We need a see-through canopy over a small figure on a toy robot, 60,000 a year. Take the seat it stands on as height 0; mm.

The seat is a flat ring with an outside radius of 34.1. Inside it rises a deck of radius 32.2, up to height 3.5. Three catches on the deck, 120° apart and 6° long, reach radius 32.95, with flat undersides at height 1.5. The figure is 25.5 wide at height 19 and ends at height 30. Total height may be up to 43.

Children take the canopy off and put it back by hand many times a day. It must let go at 20 N or less, yet hold the robot's 130 g when lifted by it. A child may lean on its top with 50 N. No sharp edges.

A half sphere of 34.1 mm radius meets the seat flush, clears the figure and is a stiff shape under a push on top. With a 1.5 mm wall, 50 N dents it by about 0.43 × 50 × 33.4/(2000 × 1.5²) = 0.16 mm.

It is injection moulded in a clear grade of ABS, which stands repeated snapping, in a polished mould parted at the rim.

A bead runs round the inside of the rim and hooks 0.3 mm under the catches. Its upper side is a 20° ramp, so it slides out at an estimated 9 to 14 N, well above the robot's weight of 1.3 N. The rim is thinned to 1.1 mm over its lowest 2.2 mm. It can then bulge at the three catches and draw in between them. The bead is shallow enough to strip off the mould's core without a slide.

Off the robot, a canopy without holes would be a closed cup, 65 mm across and 33 mm deep, that can seal over a small child's nose and mouth. So it has two air holes of 3 mm, 10 mm to either side of the top, where they mould without a slide. Their outer edges are rounded by 0.3 mm. A square corner outside the rim would be sharp, just where the mould parts and can leave flash. It has a radius of 0.3 mm, cut in the core's half of the mould.

The part in CadQuery (millimetres):

```python
"""Dome."""

import math
import cadquery as cq

DOME_R = 34.1
WALL = 1.5
DECK_R = 32.2
DETENT_LAND = 0.2
RIM_BORE_R, RIM_H, BEAD_R, BEAD_Z, BEAD_RAMP = 33.0, 2.2, 32.65, 0.65, 20  # inside the dome's rim
AIR_HOLE_D, AIR_HOLE_Y, EDGE_R = 3.0, 10.0, 0.3


def ring(*corners):
    """A half section from (radius, height) corners, revolved about Z."""
    return cq.Workplane("XZ").polyline(corners).close().revolve(360, (0, 0, 0), (0, 1, 0))


inner_r = DOME_R - WALL
diagonal = math.sqrt(0.5)
dome = (
    cq.Workplane("XZ")
    .moveTo(inner_r, 0)
    .lineTo(DOME_R, 0)
    .threePointArc((DOME_R * diagonal, DOME_R * diagonal), (0, DOME_R))
    .lineTo(0, inner_r)
    .threePointArc((inner_r * diagonal, inner_r * diagonal), (inner_r, 0))
    .close()
    .revolve(360, (0, 0, 0), (0, 1, 0))
)
# The rim is thinned, which leaves it room to flex between the deck's detents
dome = dome.cut(ring((0, 0), (RIM_BORE_R, 0), (RIM_BORE_R - 0.02, RIM_H), (DECK_R - 0.2, 2 * RIM_H + 1), (0, 2 * RIM_H + 1)))
# A bead snaps 0.3 under the detents; its gentle upper ramp lets go at a pull of 9 to 14 N
root, crest = RIM_BORE_R + 0.05, BEAD_Z - DETENT_LAND
ramp = (root - BEAD_R) / math.tan(math.radians(BEAD_RAMP))
dome = dome.union(ring((root, crest - (root - BEAD_R)), (root, BEAD_Z + ramp), (BEAD_R, BEAD_Z), (BEAD_R, crest)))
# The rim's outside corner is rounded, since the mould parts there
dome = dome.faces("<Z").edges(cq.selectors.RadiusNthSelector(-1)).fillet(EDGE_R)
# Two air holes keep the dome from sealing over a child's nose and mouth
dome = dome.cut(
    cq.Workplane("XY", origin=(0, 0, DOME_R / 2))
    .pushPoints([(0, AIR_HOLE_Y), (0, -AIR_HOLE_Y)])
    .circle(AIR_HOLE_D / 2)
    .extrude(DOME_R)
)
dome = dome.edges().filter(lambda e: e.Center().z > DOME_R - 2).fillet(EDGE_R)

result = dome
```
